Please design the cover that closes the servo's gear room and bolts it to the chassis. Heights are from its seam with the case below, x from mid-case toward the output.

- Chassis: face at 2.8, opening 41 x 20.5 beneath, four 4.2 mm sleeves on 48 x 10.
- Case lip inside the seam: 38 x 18, 0.8 high, cut away at each corner from x 15.55 and y 5.55 outward. Small crush ribs on it, 38.26 x 18.26 across, centre the cover.
- Output shaft: 6 mm, x 9.4. Its 10 mm bearing spans 10.8 to 13.3 and loads the cover with 119 N. The horn turns above 15.
- 2 mm gear pins: x -1.6, end at 13, 71 N; x -10.8, end at 12.3. Gears on both reach 10.6. They are up to 15.5 mm across as far as 4.1; above that, 14.5 mm at x -1.6 and 9.4 mm at x -10.8.
- The output gear is 17.3 mm across, its face at 8.2. A 1.5 mm pin on it, at radius 6.2, rises to 10.5 and must be stopped 95 degrees each side of +x, at 98 N.
- Four 2 mm screws from below at ±17.8, ±7.8, ending at 6.5.

-10 to 50 °C, dusty. 100,000 a year.

The cover carries bearing, pins, stops and mounting loads at once, so it is moulded in PA6-GF30, with walls of about 0.9 mm. The mould parts at the underside of the mounting tabs, which leaves that face flat for the chassis.

The tabs are 3.2 mm thick and 18 mm wide, each with a rib to the end wall. Their holes taper from 4.6 mm at the top to 4.49 mm, which leaves the sleeves 0.29 mm of play. They need it: damp alone can swell the 48 mm pitch by about 0.1 mm, and moulding can shift it as much again. Holes of 4.4 mm would taper to 4.29 mm and leave just 0.09 mm. The bearing gets a 10 mm seat inside a raised boss that ends at 14.4, under the horn.

The pin sockets are 2.01 mm. The 71 N load bears on about 3.5 mm², 20 MPa.

Two posts hang from the ceiling to 0.4 mm above the gear's face. Each is 1.6 mm thick, and a buttress makes it 4 mm deep in line with the blow, so the 98 N does not simply bend it. The screws form their own threads in 1.7 mm pilots, 8 mm deep.

CAD program (FreeCAD, mm):

```python
"""Top cover. z = 0 is the servo's base, so the seam with the case is at z = 25; the motor end is at -x."""

import math
import FreeCAD as App
import Part
from FreeCAD import Vector

LENGTH, WIDTH, CORNER_R = 40, 20, 1
WALL = 1.1
DRAFT, SHUT_OFF = 0.6, 3
DECK = 25
LEAD_IN, INSIDE_R, INSIDE_CORNER_R = 0.3, 0.3, 0.5
SCREW_X, SCREW_Y = 17.8, 7.8
PILOT = 1.7
SCREW_PILOT_DEPTH = 8
COLUMN_R, COLUMN_CLEAR_R = 2.05, 2.25
COVER_WALL = 0.9
PARTING, PARTING_STEP, COVER_DRAFT, SKIRT_DRAFT = 27.8, 0.1, 1, 2.5
BLEND, CROWN_R, STEP_R = 0.2, 0.3, 0.5  # on flat edges, round bosses and upright corners
SHOULDER, SHOULDER_R = 37.3, 0.4
SHOULDER_LOW, SHOULDER_KNEE = 34.9, -3  # it falls toward the motor end
SHOULDER_END, SHOULDER_END_KNEE = 36, 1  # and less toward the output end
MOTOR_END_LEAN = 4  # of the end wall over the tab
CEILING, HOOD_CEILING = 36.3, 37.2
TAB_SPAN, TAB_W, TAB_T, TAB_R = 54.5, 18, 3.2, 0.6
MOUNT_X, MOUNT_Y, MOUNT_D = 48, 10, 4.6  # standard servo mounting pattern; the play round 4.2 sleeves takes up what the pitch varies
TAB_RIB_T = 1.2
TAB_RIB = [(19.3, -0.5), (23.9, -0.5), (22.2, 1.1), (19.3, 1.9)]  # x, and height over the tab
TOP, TOP_W, TOP_DRAFT = 37.8, 17.2, 2
HOOD_FOOT_X, HOOD_TOP_X = -18.6, -16.5
PLATFORM_END = 18.4
CROSS_RIB_T, GROOVE_W, GROOVE_RIM, MOAT_D = 0.9, 1.3, 0.6, 7
CAP_D, CAP_TOP = 5, 39
BOSS_FOOT_D, BOSS_TOP_D, BOSS_TOP, SHAFT_HOLE = 12.8, 10.9, 39.4, 6.5
PAD_X, PAD_L, PAD_W, PAD_TOP = -11, 10.8, 16.7, 38.4
OUTPUT_X = 9.4
CENTRE_X = OUTPUT_X - 11
FAR_X = CENTRE_X - 9.2
DECK_UNDER = 23
CENTRE_PIN_L, FAR_PIN_L = 15, 8
CENTRE_PIN_Z, FAR_PIN_Z = DECK_UNDER, 29.3
COVER_SOCKET = 2.01
SOCKET_BOSS_D = 4.2
END_PLAY, CASE_PLAY = 0.1, 0.2  # against one moulding, and between two
THRUST = 0.1
CENTRE_BOSS_TOP = 25.6
WHEEL_1_Z = CENTRE_BOSS_TOP + THRUST
WHEEL_1_T = 1.4
PINION_1_L = 2.3
WHEEL_2_Z = 27.6
PINION_2_L = 2.4
HUB_2_H = 5.6
WHEEL_3_T = 2
PINION_3_L = 4.1
PINION_1_Z = WHEEL_1_Z + WHEEL_1_T
PINION_2_Z = WHEEL_2_Z + HUB_2_H
WHEEL_3_Z = PINION_1_Z + PINION_1_L + PINION_3_L
OUTPUT_Z = 27.6
BEARING_D = 10
BEARING_W = 2.5
OUTER_RING_BORE = 8.8
COLLAR_TOP = 8.2
STOP_PIN_D = 1.5
STOP_PIN_R = 6.2
TRAVEL = 95  # to each side, where the stop pin meets a post
POST_T, POST_Y, POST_FOOT, BUTTRESS_L = 1.6, 5.4, 33.6, 4
UPPER_BEARING_Z = OUTPUT_Z + COLLAR_TOP


def tan(degrees):
    return math.tan(math.radians(degrees))


def outline(corners, z):
    """A closed wire at height z round square corners, each given as (x, y, radius)."""
    points = [Vector(x, y, z) for x, y, r in corners]
    count = len(points)
    starts, ends, middles = [], [], []
    for i, corner in enumerate(points):
        r = corners[i][2]
        back = (points[i - 1] - corner).normalize()
        ahead = (points[(i + 1) % count] - corner).normalize()
        starts.append(corner + back * r)
        ends.append(corner + ahead * r)
        middles.append(corner + (back + ahead) * (r * (1 - math.sqrt(0.5))))
    edges = []
    for i in range(count):
        if corners[i][2] > 0:
            edges.append(Part.Arc(starts[i], middles[i], ends[i]).toShape())
        edges.append(Part.LineSegment(ends[i], starts[(i + 1) % count]).toShape())
    return Part.Wire(edges)


def drafted_block(x, z, length, width, radius, height, draft):
    """A block centred on (x, 0) that narrows by the draft from z on, up or down."""
    wires = []
    for rise in (0, height):
        inset = abs(rise) * tan(draft)
        l, w, r = length / 2 - inset, width / 2 - inset, max(radius - inset, 0)
        wires.append(outline([(x + l, -w, r), (x + l, w, r), (x - l, w, r), (x - l, -w, r)], z + rise))
    return Part.makeLoft(wires, True, True)


def across(points, half_width):
    """A side view, as (x, z), extruded by half_width to each side."""
    corners = [Vector(x, -half_width, z) for x, z in points]
    return Part.Face(Part.makePolygon(corners + corners[:1])).extrude(Vector(0, 2 * half_width, 0))


def round_top(shape, z, radius):
    """Fillet all edges that lie at the top, z."""
    return shape.makeFillet(radius, [e for e in shape.Edges if e.CenterOfMass.z > z - 0.01])


def round_piece(x, *points):
    """A piece revolved about the upright axis at x, from its half section as (radius, z)."""
    corners = [Vector(r, 0, z) for r, z in points]
    section = Part.Face(Part.makePolygon(corners + corners[:1]))
    return section.revolve(Vector(0, 0, 0), Vector(0, 0, 1), 360).translated(Vector(x, 0, 0))


def corner_column(sx, sy, radius):
    """The screw boss in the corner on sides sx and sy, run out past both walls."""
    x, y = SCREW_X - radius, SCREW_Y - radius
    corners = [(x, y, radius), (LENGTH, y, 0), (LENGTH, WIDTH, 0), (x, WIDTH, 0)]
    wire = outline([(sx * cx, sy * cy, r) for cx, cy, r in corners], DECK)
    return Part.Face(wire).extrude(Vector(0, 0, TOP))


SCREWS = [(sx * SCREW_X, sy * SCREW_Y) for sx in (-1, 1) for sy in (-1, 1)]


def under_shoulder(drop):
    """All that lies under the top cover's shoulder, lowered by drop."""
    fall = (SHOULDER - SHOULDER_LOW) / (LENGTH / 2 + SHOULDER_KNEE)
    end_fall = (SHOULDER - SHOULDER_END) / (LENGTH / 2 - SHOULDER_END_KNEE)
    return across([(-LENGTH, 0), (LENGTH, 0), (LENGTH, SHOULDER_END - drop - end_fall * LENGTH / 2), (SHOULDER_END_KNEE, SHOULDER - drop),
                   (SHOULDER_KNEE, SHOULDER - drop), (-LENGTH, SHOULDER_LOW - drop - fall * LENGTH / 2)], WIDTH)


def behind_end_wall(inset):
    """All that lies behind the top cover's leaning wall at the motor end, set in by inset."""
    x, lean = inset - LENGTH / 2, LENGTH * tan(MOTOR_END_LEAN)
    return across([(x - lean, PARTING - LENGTH), (LENGTH, PARTING - LENGTH), (LENGTH, PARTING + LENGTH), (x + lean, PARTING + LENGTH)], WIDTH)


def hood(inset, top, end_x):
    """The raised hood at the motor end, with its sloping front; inset gives the room inside it."""
    foot = SHOULDER_LOW - SHOULDER_R - inset
    run = (HOOD_TOP_X - HOOD_FOOT_X) / (TOP - SHOULDER_LOW)
    front = lambda z: HOOD_FOOT_X + run * (z - SHOULDER_LOW) + inset * math.hypot(1, run)
    width = TOP_W - 2 * inset + 2 * (SHOULDER - foot) * tan(TOP_DRAFT)
    block = drafted_block(0, foot, LENGTH + 10, width, 0, top - foot, TOP_DRAFT)
    block = block.common(across([(front(foot), foot), (end_x, foot), (end_x - 0.1, top), (front(top), top)], WIDTH))
    return block.makeFillet(STEP_R, [e for e in block.Edges if e.CenterOfMass.x < front(top) - 0.1 and abs(e.CenterOfMass.y) > 1])


def room_plan(z):
    """The outline of the gear room at height z, clear of the screw columns."""
    inset = (z - DECK) * tan(DRAFT)
    half_l, half_w = LENGTH / 2 - COVER_WALL - inset, WIDTH / 2 - COVER_WALL - inset
    x, y = SCREW_X - COLUMN_R - inset, SCREW_Y - COLUMN_R - inset
    quarter = [(half_l, y, INSIDE_CORNER_R - inset), (x, y, COLUMN_R + inset), (x, half_w, INSIDE_CORNER_R - inset)]
    corners = []
    for sx, sy in ((1, 1), (-1, 1), (-1, -1), (1, -1)):
        corners += [(sx * cx, sy * cy, r) for cx, cy, r in (quarter if sx == sy else quarter[::-1])]
    return outline(corners, z)


def top_cover_room():  # the gear room, with what hangs into it left standing
    half_l = LENGTH / 2 - COVER_WALL
    room = Part.makeLoft([room_plan(DECK), room_plan(SHOULDER)], True, True)
    room = room.common(under_shoulder(SHOULDER - CEILING))
    room = room.makeFillet(INSIDE_R, [e for e in room.Edges if e.CenterOfMass.z > SHOULDER_LOW - 2
                                      and (abs(e.CenterOfMass.y) > 1 or abs(e.CenterOfMass.x) > half_l - 1)])
    room = room.common(behind_end_wall(COVER_WALL))
    raised = hood(WALL, HOOD_CEILING, PAD_X + PAD_L / 2 - WALL)
    raised = raised.fuse(Part.makeBox(PLATFORM_END, TOP_W - 2 * WALL, 2, Vector(-WALL, WALL - TOP_W / 2, CEILING - 2)))
    raised = raised.cut([corner_column(sx, sy, COLUMN_CLEAR_R) for sx in (-1, 1) for sy in (-1, 1)])
    room = room.fuse(raised).removeSplitter()
    standing = []
    # bosses round the pin sockets
    for x, z in ((CENTRE_X, WHEEL_3_Z + WHEEL_3_T + THRUST), (FAR_X, PINION_2_Z + PINION_2_L)):
        standing.append(Part.makeCylinder(SOCKET_BOSS_D / 2, 2, Vector(x, 0, z + CASE_PLAY)))
    # posts for the stop pin, each with a buttress in line with its blow
    post_x = OUTPUT_X + STOP_PIN_R * math.cos(math.radians(TRAVEL)) - STOP_PIN_D / 2
    for length, width in ((POST_T, WIDTH), (BUTTRESS_L, POST_T)):
        for y in (POST_Y, -POST_Y - width):
            standing.append(Part.makeBox(length, width, TOP - POST_FOOT, Vector(post_x - length, y, POST_FOOT)))
    for piece in standing:
        room = room.cut(piece)
    return room.removeSplitter()


def pin_socket(x, diameter, mouth, floor):
    """A blind socket for a gear pin, with its lead-in."""
    way = math.copysign(1, floor - mouth)
    return round_piece(x, (0, mouth), (diameter / 2 + LEAD_IN, mouth), (diameter / 2, mouth + way * LEAD_IN), (diameter / 2, floor), (0, floor))


tab_top = PARTING + TAB_T

# shell up to the sloping shoulder, and the skirt under the parting line
cover = drafted_block(0, PARTING, LENGTH, WIDTH, 0, TOP - PARTING, COVER_DRAFT)
cover = cover.common(under_shoulder(0)).common(behind_end_wall(0)).removeSplitter()
cover = cover.makeFillet(CORNER_R, [e for e in cover.Edges if abs(e.tangentAt(e.FirstParameter).z) > 0.9])
cover = cover.makeFillet(SHOULDER_R, [e for e in cover.Edges if e.CenterOfMass.z > SHOULDER_LOW - 1
                                      and (abs(e.CenterOfMass.y) > 1 or abs(e.CenterOfMass.x) > LENGTH / 2 - 1)])
skirt = drafted_block(0, PARTING, LENGTH + 2 * PARTING_STEP, WIDTH + 2 * PARTING_STEP, CORNER_R + PARTING_STEP, DECK - PARTING, SKIRT_DRAFT)
cover = cover.fuse(skirt).removeSplitter()

# mounting tabs with their ribs
tabs = drafted_block(0, PARTING, TAB_SPAN, TAB_W, TAB_R, TAB_T, COVER_DRAFT)
for x in (-MOUNT_X / 2, MOUNT_X / 2):
    for y in (-MOUNT_Y / 2, MOUNT_Y / 2):
        tabs = tabs.cut(Part.makeCone(MOUNT_D / 2 - TAB_T * tan(COVER_DRAFT), MOUNT_D / 2, TAB_T, Vector(x, y, PARTING)))
tabs = round_top(tabs, tab_top, BLEND)
cover = cover.fuse(tabs).removeSplitter()
for side in (-1, 1):
    rib = across([(side * x, tab_top + z) for x, z in TAB_RIB], TAB_RIB_T / 2)
    rib = rib.makeFillet(BLEND, [e for e in rib.Edges if e.CenterOfMass.z > tab_top and abs(e.CenterOfMass.x) > LENGTH / 2])
    cover = cover.fuse(rib).removeSplitter()

# hood, and the platform round the output
cover = cover.fuse(hood(0, TOP, CENTRE_X + CROSS_RIB_T / 2 + 0.1)).removeSplitter()
platform_start = CENTRE_X + CROSS_RIB_T / 2 + GROOVE_W
platform = drafted_block((platform_start + PLATFORM_END) / 2, SHOULDER_END - 0.5, PLATFORM_END - platform_start + 0.1, TOP_W + 0.1, STEP_R,
                         TOP - SHOULDER_END + 0.5, TOP_DRAFT)
cover = cover.fuse(round_top(platform, TOP, BLEND)).removeSplitter()

# groove and moat, which leave a rib across to the cap
depth = TOP - SHOULDER
groove_l = TOP_W - 2 * GROOVE_RIM
groove = Part.makeBox(GROOVE_W, groove_l, depth, Vector(CENTRE_X - CROSS_RIB_T / 2 - GROOVE_W, -groove_l / 2, SHOULDER))
moat = Part.makeCylinder(MOAT_D / 2, depth, Vector(CENTRE_X, 0, SHOULDER))
cross_rib = Part.makeBox(CROSS_RIB_T, TOP_W, depth, Vector(CENTRE_X - CROSS_RIB_T / 2, -TOP_W / 2, SHOULDER))
cover = cover.cut(groove.fuse(moat).cut(cross_rib).removeSplitter()).removeSplitter()

# cap over the centre pin, output boss and label pad
cap_h = CAP_TOP - SHOULDER
cap = Part.makeCone(CAP_D / 2, CAP_D / 2 - cap_h * tan(SHUT_OFF), cap_h, Vector(CENTRE_X, 0, SHOULDER))
cover = cover.fuse(round_top(cap, CAP_TOP, CROWN_R)).removeSplitter()
boss = Part.makeCone(BOSS_FOOT_D / 2, BOSS_TOP_D / 2, BOSS_TOP - TOP, Vector(OUTPUT_X, 0, TOP))
cover = cover.fuse(boss).removeSplitter()
cover = cover.makeFillet(CROWN_R, [e for e in cover.Edges if e.CenterOfMass.z > TOP - 0.01
                                   and math.hypot(e.CenterOfMass.x - OUTPUT_X, e.CenterOfMass.y) < 0.01])
pad = drafted_block(PAD_X, TOP, PAD_L, PAD_W, STEP_R, PAD_TOP - TOP, SHUT_OFF)
cover = cover.fuse(round_top(pad, PAD_TOP, BLEND)).removeSplitter()

# gear room, bearing seat, pin sockets and pilot holes
cover = cover.cut(top_cover_room())
seat_r, seat_top = BEARING_D / 2, UPPER_BEARING_Z + BEARING_W + CASE_PLAY
seat = round_piece(OUTPUT_X, (0, CEILING), (seat_r + LEAD_IN, CEILING), (seat_r, CEILING + LEAD_IN), (seat_r, seat_top),
                   (OUTER_RING_BORE / 2, seat_top), (OUTER_RING_BORE / 2, seat_top + END_PLAY),
                   (SHAFT_HOLE / 2, seat_top + END_PLAY), (SHAFT_HOLE / 2, BOSS_TOP), (0, BOSS_TOP))
cover = cover.cut(seat)
cover = cover.cut(pin_socket(CENTRE_X, COVER_SOCKET, WHEEL_3_Z + WHEEL_3_T + THRUST + CASE_PLAY, CENTRE_PIN_Z + CENTRE_PIN_L + CASE_PLAY))
cover = cover.cut(pin_socket(FAR_X, COVER_SOCKET, PINION_2_Z + PINION_2_L + CASE_PLAY, FAR_PIN_Z + FAR_PIN_L + CASE_PLAY))
for x, y in SCREWS:
    cover = cover.cut(Part.makeCylinder(PILOT / 2, SCREW_PILOT_DEPTH, Vector(x, y, DECK)))
    cover = cover.cut(Part.makeCone(PILOT / 2 + LEAD_IN, PILOT / 2, LEAD_IN, Vector(x, y, DECK)))

result = cover.removeSplitter()
Part.show(result)
```
